This is the fixed half of a clamp that holds a robot's welding torch; the loose half is designed already. Datum: centre of the bracket's end face, u along the torch toward its tip, v across, to the right as one looks toward the tip with the bracket below.

- Bracket face: 28 mm along u, 20 mm along v. M5 threads, 13 mm deep, at (-8, 4.5) and (8, -4.5). Pins of 4 mm stand out 7 mm at (-9, -5.5) and (9, 5.5).
- The torch runs parallel to the face in an insulating sleeve of 44 mm outside diameter, 40 mm long from u = -20 to 20. Beyond that, toward the tip, stands its flange, 52 mm across and 3 mm thick.
- A 5 mm ceramic pin on the centreline must reach through the sleeve into the torch.
- Loose half: 66 mm wide, four M4 screws at u = ±11, v = ±27.5, reaching 8.5 mm in.
- Load: 125 N sideways at the torch tip, 330 mm from the clamp's middle.
- The torch is changed often, the seat seldom.
- 300 wanted each year.

A knock at the tip twists the seat on its bracket with 125 N × 0.33 m = 41 N m. The two M5 screws hold only 2 × 6,000 × 0.15 × 9.2 mm = 17 N m by friction, so the pins, 21 mm apart, must carry the rest. One fits a reamed hole. The other fits a slot 4.04 mm wide with 1 mm of travel toward the first, so the pair always goes on.

The M5 heads have to vanish under the torch. Their counterbores go 0.5 mm deeper than the heads need below the 44 mm bore, and leave 4.5 mm of metal to clamp. This puts the torch's axis 32 mm from the bracket.

The split face stops 0.5 mm short of the bore's centre, so the halves grip before they touch. Its M4 threads are 12 mm deep. A reamed 5 mm hole holds the ceramic pin.

Bore, pin holes and faces all relate to each other, so the seat is milled from 6061. The back corners are chamfered 8 mm.

CAD program (CadQuery, mm):

```python
"""Clamp seat. The origin lies on the torch's axis at the clamp's middle: z is the brief's u, y its v, and x points away from the bracket, whose end face lies at x = -32."""

import math
import cadquery as cq

LEAD_IN = 0.5
DOWEL_SLOT_TRAVEL, DOWEL_SLOT_PLAY = 1, 0.04  # a second dowel's room along and across its slot
PITCH = {2: 0.4, 2.5: 0.45, 3: 0.5, 4: 0.7, 5: 0.8, 6: 1, 8: 1.25}
CLEARANCE = {2: 2.4, 2.5: 2.9, 3: 3.4, 4: 4.5, 5: 5.5, 6: 6.6, 8: 9}
COUNTERBORE = {3: 6, 4: 7.6, 5: 9, 6: 11}
CLAMP_W = 66
CLAMP_L = 40
CLAMP_GAP = 1
CLAMP_BORE = 44
CLAMP_CORNER = 8
CLAMP_SCREW_Y, CLAMP_SCREW_Z, CLAMP_FOOT = 27.5, 11, 7
CLAMP_FOOT_SCREW, CLAMP_FOOT_DOWEL, CLAMP_DOWEL, CLAMP_DOWEL_L = (8, 4.5), (9, -5.5), 4, 14  # a pair of each on the two diagonals
TORCH_KEY = 5


def blind_hole(d, depth, drill_d, drill_depth):
    """A tapped or reamed hole with its drill's tip, from the origin down."""
    return (
        cq.Workplane("XZ")
        .polyline([
            (0, 0), (d / 2, 0), (d / 2, -depth), (drill_d / 2, -depth),
            (drill_d / 2, -drill_depth), (0, -drill_depth - 0.3 * drill_d),
        ])
        .close()
        .revolve(360, (0, 0), (0, 1))
        .val()
    )


CLAMP_FOOT_SCREWS, CLAMP_FOOT_DOWELS = ([(x, y), (-x, -y)] for x, y in (CLAMP_FOOT_SCREW, CLAMP_FOOT_DOWEL))
CLAMP_SCREWS = [(z, y) for z in (CLAMP_SCREW_Z, -CLAMP_SCREW_Z) for y in (CLAMP_SCREW_Y, -CLAMP_SCREW_Y)]
CLAMP_BACK = CLAMP_BORE / 2 + CLAMP_FOOT + 3
CLAMP_SPLIT = cq.Plane(origin=(-CLAMP_GAP / 2, 0, 0), xDir=(0, 0, -1), normal=(1, 0, 0))
CLAMP_END = cq.Plane(origin=(-CLAMP_BACK, 0, 0), xDir=(0, 0, -1), normal=(-1, 0, 0))
CLAMP_SEAT_DOWELS = [(x, -y) for x, y in CLAMP_FOOT_DOWELS]
CLAMP_DOWEL_DEPTH = CLAMP_DOWEL_L / 2 + 0.5

# Half of the clamp, from the split to the back
seat = (
    cq.Workplane("XY")
    .polyline([
        (-CLAMP_GAP / 2, -CLAMP_W / 2),
        (-CLAMP_GAP / 2, CLAMP_W / 2),
        (-CLAMP_BACK + CLAMP_CORNER, CLAMP_W / 2),
        (-CLAMP_BACK, CLAMP_W / 2 - CLAMP_CORNER),
        (-CLAMP_BACK, -CLAMP_W / 2 + CLAMP_CORNER),
        (-CLAMP_BACK + CLAMP_CORNER, -CLAMP_W / 2),
    ])
    .close()
    .extrude(CLAMP_L / 2, both=True)
    .cut(cq.Workplane("XY").circle(CLAMP_BORE / 2).extrude(CLAMP_L, both=True))
)

# Takes the second of two dowels. It points at the first, and takes up the scatter of their distance.
slot_x, slot_y = CLAMP_SEAT_DOWELS[1]
slot_width = CLAMP_DOWEL + DOWEL_SLOT_PLAY
slot = (
    cq.Workplane(CLAMP_END)
    .pushPoints([(slot_x, slot_y)])
    .slot2D(DOWEL_SLOT_TRAVEL + slot_width, slot_width, math.degrees(math.atan2(slot_y, slot_x)))
    .extrude(-CLAMP_DOWEL_DEPTH)
)
seat = (
    seat.cut(slot)
    .faces("<X")
    .wires(cq.selectors.LengthNthSelector(0))
    .edges()
    .chamfer(LEAD_IN)
)

# Clamp screws and foot screws, from the split
screw_hole = blind_hole(4, 12, 4 - PITCH[4], 12 + 2 * PITCH[4])
seat = (
    seat.copyWorkplane(cq.Workplane(CLAMP_SPLIT))
    .pushPoints(CLAMP_SCREWS)
    .cutEach(lambda loc: screw_hole.moved(loc), True)
)
seat = (
    seat.copyWorkplane(cq.Workplane(CLAMP_SPLIT))
    .pushPoints(CLAMP_FOOT_SCREWS)
    .cboreHole(CLEARANCE[5], COUNTERBORE[5], CLAMP_BORE / 2 + 5)
)

# First dowel and torch key, from the back
dowel_hole = blind_hole(CLAMP_DOWEL, CLAMP_DOWEL_DEPTH, CLAMP_DOWEL - 0.2, CLAMP_DOWEL_DEPTH + 1)
seat = (
    seat.copyWorkplane(cq.Workplane(CLAMP_END))
    .pushPoints(CLAMP_SEAT_DOWELS[:1])
    .cutEach(lambda loc: dowel_hole.moved(loc), True)
)
seat = (
    seat.copyWorkplane(cq.Workplane(CLAMP_END))
    .pushPoints([(0, 0)])
    .hole(TORCH_KEY, CLAMP_BACK - CLAMP_BORE / 2 + 0.5)
)

result = seat
```
